The caller of a bingo game turns the drum by this handle, which must spin freely on its pin so that it doesn't rub the fingers.

Measured along the pin from the handle's inboard face:

- Pin: 4 mm steel rod with a coat of 0.06 to 0.1 mm, ending at 34 mm. It bends away inboard of 1.5 mm, at a 6 mm centreline radius.
- A push-on ring, 9 mm across, grips the pin from 30.5 to 31.5 mm and keeps the handle on. It is pushed on with a tube after the handle, from the outer end.
- A cap 14 mm across closes the outer end at 41 mm. Its spigot is 10 mm across and 4 mm long, with a groove 0.2 mm deep and 1.5 mm wide, 2.5 mm from the end face. A post inside the cap ends at 34.5 mm, half a millimetre beyond the pin's end, and so stops the handle from sliding further inboard.
- Hand force 2.3 N in use, 10 N at worst.
- 100,000 a year.

A free-turning sleeve that fingers hold should be smooth, light and cheap at this volume, so I mould it in PP.

The bore is 4.4 mm at its inner end and widens by half a degree a side to 4.9 mm at the inboard face. That is the mould's draft, and it also clears the pin where its bend starts inside the handle. The bore ends in a shoulder at 30 mm, half a millimetre short of the ring.

Beyond it a 10 mm well gives room for the 9 mm ring and the tube. A bead 0.2 mm high in the well snaps into the cap's groove; it is low enough to be stripped off the core.

Outside, the body is 12.5 mm across, with a 14.5 mm flange that keeps fingers off the arm. Two beads, 0.45 mm high, give some hold. The outer one lies over the snap.

The part in CadQuery (millimetres):

```python
"""Grip."""

from math import radians, tan
import cadquery as cq

grip_d = 12.5
grip_length = 41
grip_edge = 0.6
flange_d = 14.5
flange_h = 3
bead_h, bead_w, beads_at = 0.45, 2.4, (5.5, 38.5)
bore_d = 4.4
bore_length = 30
well_d = 10
bore_draft = 0.5
barb_h = 0.2
barb_w = 1.5


def arc_radius(chord, rise):
    return (chord**2 / 4 + rise**2) / (2 * rise)


barb_drop = grip_length - beads_at[1]


def make_barb(z):
    # Cut from the well's shape, this ring leaves the bead that snaps into the cap's groove
    radius = arc_radius(barb_w, barb_h)
    ring_r = well_d / 2 - barb_drop * tan(radians(bore_draft)) - barb_h + radius
    return cq.Workplane(obj=cq.Solid.makeTorus(ring_r, radius, cq.Vector(0, 0, z)))


def make_grip_bore():
    # The grip turns on the crank's pin
    mouth_r = bore_d / 2 + bore_length * tan(radians(bore_draft))
    return cq.Workplane(obj=cq.Solid.makeCone(mouth_r, bore_d / 2, bore_length))


def make_grip_well():
    # Room for the clip and the tube that pushes it on
    barb = make_barb(grip_length - barb_drop)
    depth = grip_length - bore_length
    floor_r = well_d / 2 - depth * tan(radians(bore_draft))
    well = cq.Solid.makeCone(floor_r, well_d / 2, depth, cq.Vector(0, 0, bore_length))
    return cq.Workplane(obj=well).cut(barb)


flange = (
    cq.Workplane("XY")
    .circle(flange_d / 2)
    .extrude(flange_h)
    .edges("%CIRCLE")
    .fillet(grip_edge)
)

section = cq.Workplane("XZ").moveTo(0, 0).lineTo(grip_d / 2, 0)
for z in beads_at:
    section = section.lineTo(grip_d / 2, z - bead_w / 2).threePointArc(
        (grip_d / 2 + bead_h, z), (grip_d / 2, z + bead_w / 2)
    )
grip = (
    section.lineTo(grip_d / 2, grip_length)
    .lineTo(0, grip_length)
    .close()
    .revolve(360, (0, 0, 0), (0, 1, 0))
    .union(flange)
    .cut(make_grip_bore())
    .cut(make_grip_well())
)

result = grip
```
